This part joins the shin tube of a prosthetic leg to the pyramid on its foot, and lets the fitter tilt the one against the other. Heights are from the crown of the foot's dome.
- Dome: 25 mm radius, reaching 19 mm from the axis. A flat plate lies 8.75 mm below the crown.
- Pyramid: four sides, 16.5 mm across at 8.5 mm height, tapering inward by 14 degrees going down; corners on a 19.5 mm circle; top at 10 mm.
- Four M8 set screws bear square on its faces at 5 mm height.
- Tilt: 7 degrees toward each face.
- Tube: 34 mm outside, bored 29.6 mm for 41 mm; its end stands at 15 mm.
- Load: 1,470 N, with up to 162 Nm of bending.
- Rain, showers and fresh water.
- 1,000 a year.

The receiver sits on the dome in a narrow ring, from 13.75 to 15 mm radius. The dome runs on to 19 mm, which leaves 12.6 degrees of slope beyond the ring, enough for the 7 degrees of tilt. The 27.5 mm bore gives the pyramid room to lean.

The four M8 threads are square to the pyramid's faces, so they point inward and 14 degrees upward. Tightening them pulls the receiver down onto the dome.

For the tube I use a spigot 29.65 mm in diameter and 40 mm long, pressed in with 0.05 mm of interference and retaining compound. It is bored out to 26 mm to save mass. Taking all 162 Nm alone, it sees 162 Nm / 1,046 mm³ = 155 MPa. The threads are only about 6 mm long and carry the whole joint, so the material is 420 stainless, hardened and tempered. Everything but the cross threads is round, so it is turned from bar, and the spigot is ground after hardening for its press fit.

The model, in build123d:

```python
"""Ankle receiver."""

import math
from collections import namedtuple
from build123d import *

Bore = namedtuple("Bore", "at along d depth kind pitch left", defaults=("drill", 0, False))
DRILL_POINT = 0.3  # height of a 118 degree point, in diameters
REAM_STOCK, REAM_RUN_OUT, TAP_RUN_OUT = 0.2, 0.6, 2  # the last in pitches
DOME_R = 25
PYRAMID_AF = 16.5
PYRAMID_TAPER = 14
PYRAMID_LAND = 8.5
ALIGN_Z = 5  # where the screws bear
ALIGN_R = PYRAMID_AF / 2 - (PYRAMID_LAND - ALIGN_Z) * math.tan(math.radians(PYRAMID_TAPER))
ALIGN_PLACES = [Rot(0, 0, a) * Pos(ALIGN_R, 0, ALIGN_Z) * Rot(0, 90 + PYRAMID_TAPER, 0) for a in (0, 90, 180, 270)]
ALIGN_HOLES = [Bore(tuple((p * Pos(0, 0, 18)).position), tuple(-p.z_axis.direction), 8, 15, "tap", 1.25) for p in ALIGN_PLACES]
RECEIVER_R, RECEIVER_SEAT_R, RECEIVER_ROOF = 13.75, 15, 11.5


def on_dome(r):
    return r, math.sqrt(DOME_R**2 - r**2) - DOME_R


RECEIVER_RIM = on_dome(RECEIVER_SEAT_R)[1]
RECEIVER_SEAT = [(8, RECEIVER_ROOF), (RECEIVER_R, 9.2), on_dome(RECEIVER_R), (RECEIVER_SEAT_R, RECEIVER_RIM, DOME_R)]
RECEIVER_SHOULDER = 15
SPIGOT_D = 29.65
SPIGOT_L = 40
SPIGOT_BORE_R = 13
SPIGOT_TOP = RECEIVER_SHOULDER + SPIGOT_L
ANKLE_RECEIVER = [*RECEIVER_SEAT, (17, RECEIVER_RIM), (19.3, -1.5), (19.3, 9), (19.8, 10), (19.8, 13.5), (18.3, RECEIVER_SHOULDER), (SPIGOT_D / 2, RECEIVER_SHOULDER),
                  (SPIGOT_D / 2, SPIGOT_TOP - 2), (14.4, SPIGOT_TOP), (SPIGOT_BORE_R, SPIGOT_TOP), (SPIGOT_BORE_R, RECEIVER_SHOULDER + 3), (RECEIVER_SEAT[0][0], RECEIVER_ROOF + 1)]


def half_section(profile, plane):
    with BuildSketch(Plane(plane.origin, plane.x_dir, -plane.y_dir)) as sketch:
        with BuildLine():
            for a, b in zip(profile, profile[1:] + profile[:1]):
                RadiusArc(a[:2], b[:2], b[2]) if len(b) == 3 else Line(a[:2], b)
        make_face()
    return sketch.sketch


def turn(profile, plane=Plane.XY, mode=Mode.ADD):
    """A turned outline, revolved about the plane's normal."""
    revolve(half_section(profile, plane), Axis(plane.origin, plane.z_dir), mode=mode)


def pilot(hole):
    """Diameter and depth of the drill that starts a hole."""
    if hole.kind == "tap":
        return hole.d - hole.pitch + 0.05 * (hole.pitch in (0.75, 1.25)), hole.depth + TAP_RUN_OUT * hole.pitch
    if hole.kind == "ream":
        return round(hole.d - REAM_STOCK, 1), hole.depth + REAM_RUN_OUT
    return hole.d, hole.depth


def drill(*holes):
    for hole in holes:
        d, depth = pilot(hole)
        steps = [(d / 2, hole.depth), (d / 2, depth)] if depth > hole.depth else []
        point = 0 if hole.kind == "flat" else DRILL_POINT * d
        turn([(0, 0), (hole.d / 2, 0), (hole.d / 2, hole.depth), *steps, (0, depth + point)], Plane(hole.at, z_dir=hole.along), Mode.SUBTRACT)


def turned(profile, *holes):
    with BuildPart() as piece:
        turn(profile)
        drill(*holes)
    return piece.part


result = turned(ANKLE_RECEIVER, *ALIGN_HOLES)
```
